The protective earth leads of a 400 V test cabinet meet on this part, upright at the rear right. Bonding may be 0.1 ohm at most, and the supply's fault current is 10 kA.

Heights are in mm above the ground. It stands on three M6 weld studs of the frame, in one vertical line at 272.1, 1,294.5 and 1,650.1, each with a bare flange 14 across. A socket strip begins 40 behind the studs' axis.

Leads arrive with ring terminals, and each must come off by itself, worked from the open rear door:

- supply, 50 mm², M8: 1,685
- filter 185, mains plate 350, right side 400
- testers 681, 903, 1,126, 1,348
- converters 814, 1,037, 1,259, 1,481
- socket strip 1,385, control plate 1,560, door 1,735, roof 1,765

All but the supply's are M6, 25 mm² at most. Nobody can reach behind the part once it is fitted. One per cabinet, 120 a year.

Sixteen leads spread over 1.6 m of height call for one continuous conductor with a screw for each. A flat copper bar of 25 x 5 mm, sawn to 1,610 mm, drilled and tapped, is enough.

- **Section:** the weakest place is the M8 thread, where (25 - 8) x 5 = 85 mm² remain. That is more than the 50 mm² of the supply's own earth, so the bar is not the bottleneck in a fault.
- **Resistance:** 0.0175 x 1.61 / 125 = 0.0002 ohm from end to end, a small part of the 0.1 ohm allowed.
- **Threads:** fifteen M6 and one M8 are cut straight into the bar. Its 5 mm give M6 five turns, so no nuts are needed behind, where no hand can reach. Each thread lies at the height where its lead arrives.
- **Mounting:** three 6.6 mm holes go over the frame's studs. The bar is left bare and lies metal to metal on their flanges, which bonds it to the frame.

The model, in CadQuery:

```python
"""Earth bar. Origin at its lower end, 170 above the ground, in the middle of the back that lies on the studs' flanges."""

import cadquery as cq

CLEAR = {3: 3.4, 4: 4.5, 5: 5.5, 6: 6.6, 8: 9}
STUD_D = 6
U = 44.45
RACK_Z = 161
TESTER_US = (9, 14, 19, 24)
CONVERTER_US = tuple(u + 3 for u in TESTER_US)
MEMBER_US = (2.5, 10.5, 25.5, 33.5)
EARTH_BAR = (5, 25)
EARTH_ZS = (170, 1780)
MEMBER_ZS = [RACK_Z + U * unit for unit in MEMBER_US]
EARTH_STUD_ZS = MEMBER_ZS[:1] + MEMBER_ZS[2:]
INCOMER_EARTH_Z, SIDE_EARTH_Z, STRIP_EARTH_Z, DOOR_EARTH_Z, ROOF_EARTH_Z = 1685, 400, 1385, 1735, 1765
FILTER_EARTH_Z, MAINS_EARTH_Z, CONTROL_EARTH_Z = 185, 350, 1560
MODULE_EARTH_ZS = {unit: round(RACK_Z + U * (unit + 2.7)) for unit in TESTER_US + CONVERTER_US}
EARTH_WAY_ZS = sorted([FILTER_EARTH_Z, MAINS_EARTH_Z, SIDE_EARTH_Z, STRIP_EARTH_Z, *MODULE_EARTH_ZS.values(), CONTROL_EARTH_Z, DOOR_EARTH_Z, ROOF_EARTH_Z])


def earth_holes(heights):
    return [(0, z - EARTH_ZS[0]) for z in heights]


thick, wide = EARTH_BAR
bar = (
    cq.Workplane("XY", origin=(-thick, 0, 0))
    .box(thick, wide, EARTH_ZS[1] - EARTH_ZS[0], centered=(False, True, False))
    .copyWorkplane(cq.Workplane("YZ"))
    .pushPoints(earth_holes(EARTH_STUD_ZS))
    .hole(CLEAR[STUD_D])
    .pushPoints(earth_holes(EARTH_WAY_ZS))
    .hole(6)
    .pushPoints(earth_holes([INCOMER_EARTH_Z]))
    .hole(8)
)

result = bar
```
